A small folding quadcopter needs a pan that closes its rear underside, carries the rear arms, catches the battery and stands on the ground, z 0. With x aft from the nose tip, the body's rim lies at z 18.7 from x 75 to 115.2, 32 mm wide in front and 55 at the hinge axes, (103.6, ±22); each knuckle has a 6.1 mm bore from z 10.3 to 18.5 and two lobes reaching up to 5.55 mm from the axis above z 17.3, opens 115° on a 9.4 mm neck and lifts with 0.43 N at 72 mm, while a 3.5 mm spigot for a 1.7 mm screw comes down inside it to z 15.3, and ribs round the spigot enter the bore to z 17.9. A boss for a 1.4 mm screw ends at z 11.6 at (79, 0), and the battery's springy barb, 10 mm wide, hangs to z 9.35 with its rear face at x 103.7 and thumb room behind, where the battery's grip, 16.8 mm wide, hangs to z 10.3. The battery is 27.2 mm wide and slides in from the tail at z 17.3, over a floor 29.8 mm wide from z 16.1 to 17.1 that runs on forward past the pan's front wall; yearly need 300,000.

Posts, springs and a catch in one piece call for moulding, and ABS is springy enough for the detents. A two-plate mould does it, as nothing is undercut. The walls beside the thumb room are only 0.92 mm thick at their top for that reason: 0.1 mm more, and their outer faces would step out by 0.09 mm at z 9.1, over the block they stand on, and catch the core.

Each hinge is a hollow 5.9 mm post, 0.1 mm clear of the knuckle all round, on a sill 0.04 mm below it. The screw's head sinks in from underneath. The edges of the arm's window are its stops, with a block behind the open one.

Beside each post stands a finger 10 mm wide and 1.35 mm thick at its root, its nose 4.75 mm from the axis. The lobes bend it by up to 0.8 mm. As it leans back it meets only their lower edge, 8.5 mm above its root. It tapers so that it bends evenly, at about 1.35 x 0.8 / 8.5² = 1.5% strain.

The battery's sill is 1.25 mm thick and ends at z 10.1, so it holds 0.75 mm of the barb. Behind it the pan is open for a thumb. Two tapered feet reach the ground, and a grille fills the floor ahead of the sill.

The part in CadQuery (millimetres):

```python
"""Tail pan."""

import math
import cadquery as cq

WALL = 1.0
DRAFT = 0.7
LEAST_DRAFT = 0.55
PLAY = 0.1
FAR = 200
SMALL_SCREW = dict(clear=1.6, bore=2.9, boss=2.9)
LARGE_SCREW = dict(clear=1.9, bore=3.5)
SEAT = 1.2  # plastic under a screw's head
PAN_Z = 6.2
SPONSON_Z = 7.6
SPLIT_Z = 18.7
DECK_Z = 30.8
DECK_TOP = DECK_Z + WALL
TRUNK_HALF = 16.2
TAIL_X = 115.2
BELLY_END = 75
SPONSON = [(84, TRUNK_HALF, 2), (94, 27.3, 2), (103, 27.6, 2), (112, 23.5, 2), (TAIL_X, 15.6, 1.6)]
PAN_SCREW_X = 79
PAN_SLOTS = (3.6, 2.5)
GRILLE_COUNT = 6
LOUVRE_H, GRILLE_CORNER, PAN_DISH = 2.2, 2.4, (4.5, 0.5)  # the pan's slats, the cut corners of its grille, and the recess round its screw
PAN_GRILLE = (83.5, 102.8)
FOOT_Y, FOOT_ROOT, FOOT_TIP = 12.2, (103.5, 113.5), (107.5, 112)
FLOOR_Z = 16.1
FLOOR_HALF = 14.9
FLOOR_BOSS_Z = 11.6
FLOOR_TOP = FLOOR_Z + WALL
NEST_H = 1
NECK_HALF = 4.7
ARM_FLARE = 0.011
NECK_Z = (1.3, 9.5)
STEP_X = 16.3
POST_D = 5.9
SILL_D = 7.2
SOCKET_Z = 6.3
SPIGOT_BOSS_D = 3.5
END_PLAY, KEEPER_STEP = 0.04, 0.6  # over and under the knuckle; how far the ribs round the spigot enter its bore
REAR_BUTTRESS = (4, 14, 12)
NOSE_AT, NOSE_FLANK, POINT_R, DETENT_ANGLE = 5.05, 0.85, 0.3, 114
LOBE_Z = 8.3
FINGER_W, FINGER_T, FINGER_ROOT = 10, 1.2, -0.2
REAR_HINGE, REAR_SPLAY, REAR_SWING = (103.6, 22, 9), 5.6, 115
PACK_HALF = 13.6
BAY_HALF = PACK_HALF + 0.25
LATCH_HALF = 8.4
TONGUE_HALF = 5
SILL_X = 104
SILL_W = 1.3
SILL_Z = 10.1
MOUTH_LEAD = 0.6
MOUTH_R = 1
CORNERS = {
    "rear left": ((REAR_HINGE[0], -REAR_HINGE[1], REAR_HINGE[2]), 180 + REAR_SPLAY, -1),
    "rear right": (REAR_HINGE, 180 - REAR_SPLAY, 1),
}
SIDES = (-1, 1)


def lean(height, draft=DRAFT):
    return abs(height) * math.tan(math.radians(draft))


def polar(radius, angle):
    return radius * math.cos(math.radians(angle)), radius * math.sin(math.radians(angle))


def rect(x0, x1, y0, y1, r=0):
    return [(x0, y0, r), (x1, y0, r), (x1, y1, r), (x0, y1, r)]


def both_sides(half):
    return [(x, -y, *r) for x, y, *r in half] + half[::-1]


def outline(corners, z=0, grow=0):
    """A polygon of (x, y[, corner radius]) at height z, grown all round."""
    points = [cq.Vector(c[0], c[1], z) for c in corners]
    turn = math.copysign(1, sum(a.cross(b).z for a, b in zip(points, points[1:] + points[:1])))
    bends = []
    for k, (point, corner) in enumerate(zip(points, corners)):
        come = (point - points[k - 1]).normalized()
        go = (points[(k + 1) % len(points)] - point).normalized()
        point = point + (come + go).cross(cq.Vector(0, 0, turn)) * (grow / (1 + come.dot(go)))
        if len(corner) < 3 or not corner[2]:
            bends.append([point])
            continue
        radius = max(corner[2] + grow * turn * math.copysign(1, come.cross(go).z), 0.1)
        half = math.acos(come.dot(go)) / 2
        reach, sag = radius * math.tan(half), radius * (1 / math.cos(half) - 1)
        bends.append([point - come * reach, point + (go - come).normalized() * sag, point + go * reach])
    edges = []
    for bend, following in zip(bends, bends[1:] + bends[:1]):
        if len(bend) == 3:
            edges.append(cq.Edge.makeThreePointArc(*bend))
        edges.append(cq.Edge.makeLine(bend[-1], following[0]))
    return cq.Wire.assembleEdges(edges)


def prism(corners, z0, z1, draft=DRAFT, grow=0):
    """The outline at z0, narrowing by the draft toward z1."""
    base = outline(corners, z0, grow)
    if not draft:
        return cq.Solid.extrudeLinear(base, [], cq.Vector(0, 0, z1 - z0))
    return cq.Solid.makeLoft([base, outline(corners, z1, grow - lean(z1 - z0, draft))], True)


def turned(profile, x=0, y=0):
    """A closed profile of (radius, z), revolved about the upright through x, y."""
    return cq.Workplane("XZ").polyline(profile).close().revolve(360, (0, 0, 0), (0, 1, 0)).translate((x, y, 0))


def screw_seat(x, y, screw, mouth, seat, grip=SEAT):
    """Counterbore from mouth up to the head's seat, and the clearance hole above it."""
    r, clear = screw["bore"] / 2, screw["clear"] / 2
    return turned([(0, mouth), (r + lean(seat - mouth), mouth), (r, seat), (clear, seat), (clear, seat + grip + 0.2), (0, seat + grip + 0.2)], x, y)


def nest(x, y, z):
    """The hollow of a collar that stands on z, with its lead-in."""
    r = SMALL_SCREW["boss"] / 2 + 0.15
    return turned([(0, z), (r, z), (r + 0.02, z + NEST_H - 0.3), (r + 0.3, z + NEST_H + 0.1), (0, z + NEST_H + 0.1)], x, y)


def hinge_post(hinge, bottom, short=0):
    """A hollow post on its sill, and the bore that takes the screw from below and the other shell's spigot from above."""
    x, y, z = hinge
    sill, top, r = z + NECK_Z[0] - END_PLAY, z + NECK_Z[1] - short, POST_D / 2
    tip, socket = r - lean(top - sill, LEAST_DRAFT), SPIGOT_BOSS_D / 2 + PLAY
    post = turned([(0, sill - 0.3), (r, sill - 0.3), (r, sill), (tip, top - 0.3), (tip - 0.3, top), (0, top)], x, y)
    bore = turned([(0, z + SOCKET_Z), (socket - 0.04, z + SOCKET_Z), (socket, top - 0.2), (socket + 0.15, top), (0, top)], x, y)
    return post, bore.union(screw_seat(x, y, LARGE_SCREW, bottom, z + SOCKET_Z - SEAT))


def grille(x0, x1, z, pitch, slot, depth=WALL):
    return (
        cq.Workplane("XY", origin=((x0 + x1) / 2, 0, z - 0.5))
        .rarray(1, pitch, 1, GRILLE_COUNT)
        .rect(x1 - x0, slot)
        .extrude(depth + 1)
        .edges("|Z")
        .fillet(0.5)
    )


def pan_grille_plan():
    (x0, x1), (pitch, slot) = PAN_GRILLE, PAN_SLOTS
    half = ((GRILLE_COUNT - 1) * pitch + slot) / 2 + PLAY
    return both_sides([(x0 - PLAY, half - GRILLE_CORNER), (x0 - PLAY + GRILLE_CORNER, half), (x1 + PLAY, half)])


def mouth_lead(z):
    """The chamfer at the lower edge of the battery's bay."""
    return (
        cq.Workplane("XZ")
        .polyline([(TAIL_X - MOUTH_LEAD - 0.4, z + 0.3), (TAIL_X + 1, z + 0.3), (TAIL_X + 1, z - MOUTH_LEAD - 1.1)])
        .close()
        .extrude(BAY_HALF - MOUTH_R, both=True)
    )


def mouth(z, far):
    """The lower half of the opening in the tail, with round corners at z."""
    wide = BAY_HALF + lean(far - z)
    return (
        cq.Workplane("YZ", origin=(TAIL_X - 4, 0, 0))
        .polyline([(-BAY_HALF, z), (BAY_HALF, z), (wide, far), (-wide, far)])
        .close()
        .extrude(8)
        .edges("|X and <Z")
        .fillet(MOUTH_R)
    )


def trunk(x0, top, bottom, wall=0):
    """The lower body from x0 to the tail, with the rear hinges' sponsons."""
    return prism(both_sides([(x0, TRUNK_HALF, 1.6)] + SPONSON), top, bottom, grow=-wall - lean(DECK_TOP - top))


def pan_bottom(rise=0):
    """All that lies under the pan's end line."""
    half = [(13, PAN_Z + rise), (15.5, SPONSON_Z + rise), (60, SPONSON_Z + rise)]
    line = [(-y, z) for y, z in half[::-1]] + half
    return cq.Workplane("YZ").polyline(line + [(60, -FAR), (-60, -FAR)]).close().extrude(FAR, both=True)


def turn_z(angle):
    return cq.Location((0, 0, 0), (0, 0, 1), angle)


def hinge_place(corner):
    hinge, heading, _ = CORNERS[corner]
    return cq.Location(hinge, (0, 0, 1), heading)


def arm_half(x):
    return NECK_HALF + x * ARM_FLARE


def hinge_window(corner, top):
    """The room that an arm's neck sweeps; its two edges are the stops."""
    hand, swing = CORNERS[corner][2], REAR_SWING
    reach = STEP_X + 6
    open_side = [polar(math.hypot(x, arm_half(x)), -swing - math.degrees(math.atan2(arm_half(x), x))) for x in (reach, 0)]
    corners = [(0, NECK_HALF), (reach, arm_half(reach)), polar(reach + 6, -swing / 3), polar(reach + 6, -swing * 2 / 3), *open_side]
    bottom = NECK_Z[0] - END_PLAY
    return prism([(x, hand * y) for x, y in corners], top, bottom, grow=lean(top - bottom)).moved(hinge_place(corner))


def stop_buttress(corner, x0, x1, depth):
    """What backs the wall behind the open arm, in the open arm's axes."""
    hand = CORNERS[corner][2]
    block = prism(rect(x0, x1, -hand * 4, -hand * depth), -4, 12, LEAST_DRAFT)
    return block.moved(hinge_place(corner) * turn_z(-hand * REAR_SWING))


def finger_place(corner):
    """Its x runs from the hinge through the nose's point."""
    return hinge_place(corner) * turn_z(CORNERS[corner][2] * DETENT_ANGLE)


def detent_finger(corner, foot=FINGER_ROOT):
    """A springy upright that tapers to its nose, so that it bends evenly."""
    tip = NOSE_AT - POINT_R
    levels = []
    for z, half in ((foot, FINGER_W / 2 - NOSE_FLANK), (LOBE_Z - 1, 1.3), (LOBE_Z - 0.2, 0.15), (NECK_Z[1] - 0.1, 0.15)):
        section = both_sides([(tip + FINGER_T, half + NOSE_FLANK), (tip + NOSE_FLANK, half + NOSE_FLANK), (tip, half, POINT_R)])
        levels.append(outline(section, z, math.copysign(lean(LOBE_Z - z, LEAST_DRAFT), LOBE_Z - z)))  # narrows right up to its end
    return cq.Solid.makeLoft(levels, True).moved(finger_place(corner))


def finger_pad(corner):
    """The thickened floor under the finger."""
    return prism(rect(2, NOSE_AT + 1.8, -FINGER_W / 2 - 1, FINGER_W / 2 + 1), -4, FINGER_ROOT).moved(finger_place(corner))


def pan_dish(front=1):
    """A U round the pan's screw, open toward the belly."""
    half = PAN_DISH[0] / 2
    return both_sides([(BELLY_END + front, half), (PAN_SCREW_X + half, half, half - 0.1)])


sill = REAR_HINGE[2] + NECK_Z[0] - END_PLAY
start, recess = BELLY_END + 0.2, LATCH_HALF + 0.3

room = cq.Workplane(obj=trunk(start, SPLIT_Z + 1, PAN_Z - 1, WALL)).cut(pan_bottom(WALL))
beside = REAR_HINGE[1] - POST_D / 2 - PLAY
flat = prism(rect(0, 2 * TAIL_X, -beside, beside), PAN_Z, SPLIT_Z, 0)  # room beside the finger
for corner, (hinge, _, _) in CORNERS.items():
    r = SILL_D / 2
    peg = turned([(0, PAN_Z), (r, PAN_Z), (r - lean(sill - PAN_Z), sill), (0, sill)], *hinge[:2])
    room = room.cut(peg.cut(flat)).cut(finger_pad(corner)).cut(stop_buttress(corner, *REAR_BUTTRESS))
room = (
    room.cut(prism(pan_dish(), PAN_Z, FLOOR_BOSS_Z + NEST_H, grow=0.65))
    .cut(prism(pan_grille_plan(), PAN_Z, PAN_Z + LOUVRE_H, grow=0.9))
    .cut(prism(rect(SILL_X, TAIL_X + 2, -recess - WALL, recess + WALL), PAN_Z, SILL_Z, grow=lean(SILL_Z - PAN_Z)))
    .cut(prism(rect(PAN_GRILLE[1], SILL_X + SILL_W, -recess - WALL, recess + WALL), PAN_Z, PAN_Z + LOUVRE_H, grow=lean(SILL_Z - PAN_Z)))  # joins the grille's frame to the sill
)
for side in SIDES:
    room = room.cut(prism(rect(SILL_X + 0.05, SILL_X + 3, side * (TONGUE_HALF + 0.6), side * recess), SILL_Z - 1, SILL_Z + 1.5))  # the sill's shoulders
for side in SIDES:
    room = room.cut(prism(rect(SILL_X + 0.2, TAIL_X + 2, side * (recess - 0.5), side * (recess + WALL)), SILL_Z - 1, FLOOR_TOP))  # walls beside the thumb room, no wider than the block under them

pan = cq.Workplane(obj=trunk(start, SPLIT_Z, PAN_Z - 1)).cut(pan_bottom()).cut(room)
for corner in CORNERS:
    pan = pan.cut(hinge_window(corner, 12))
pan = (
    pan.cut(mouth(FLOOR_TOP, SPLIT_Z + 1))
    .cut(mouth_lead(FLOOR_TOP))
    .cut(prism(rect(start - 1, start + 3, -FLOOR_HALF - PLAY, FLOOR_HALF + PLAY), FLOOR_Z, SPLIT_Z + 1, 0))
    .cut(prism(rect(SILL_X + SILL_W, TAIL_X + 3, -recess, recess), PAN_Z - 1, SPLIT_Z + 1, LEAST_DRAFT, 0.1))  # thumb room for the latch
)
for corner, (hinge, _, _) in CORNERS.items():
    post, bore = hinge_post(hinge, PAN_Z, KEEPER_STEP + PLAY)
    pan = pan.union(post).union(detent_finger(corner, FINGER_ROOT - 0.2)).cut(bore)
for side in SIDES:  # feet
    root = outline(rect(*FOOT_ROOT, side * FOOT_Y - 1.2, side * FOOT_Y + 1.2, 0.6), PAN_Z + 0.6)
    tip = outline(rect(*FOOT_TIP, side * FOOT_Y - 0.9, side * FOOT_Y + 0.9, 0.6))
    pan = pan.union(cq.Solid.makeLoft([root, tip], True))
pan = (
    pan.cut(screw_seat(PAN_SCREW_X, 0, SMALL_SCREW, PAN_Z - 0.1, FLOOR_BOSS_Z - SEAT))
    .cut(nest(PAN_SCREW_X, 0, FLOOR_BOSS_Z))
    .cut(prism(pan_dish(-2), PAN_Z - 0.1, PAN_Z + PAN_DISH[1], 5))
    .cut(grille(*PAN_GRILLE, PAN_Z, *PAN_SLOTS, LOUVRE_H).intersect(prism(pan_grille_plan(), 0, FLOOR_Z, 0)))
)

result = pan
```
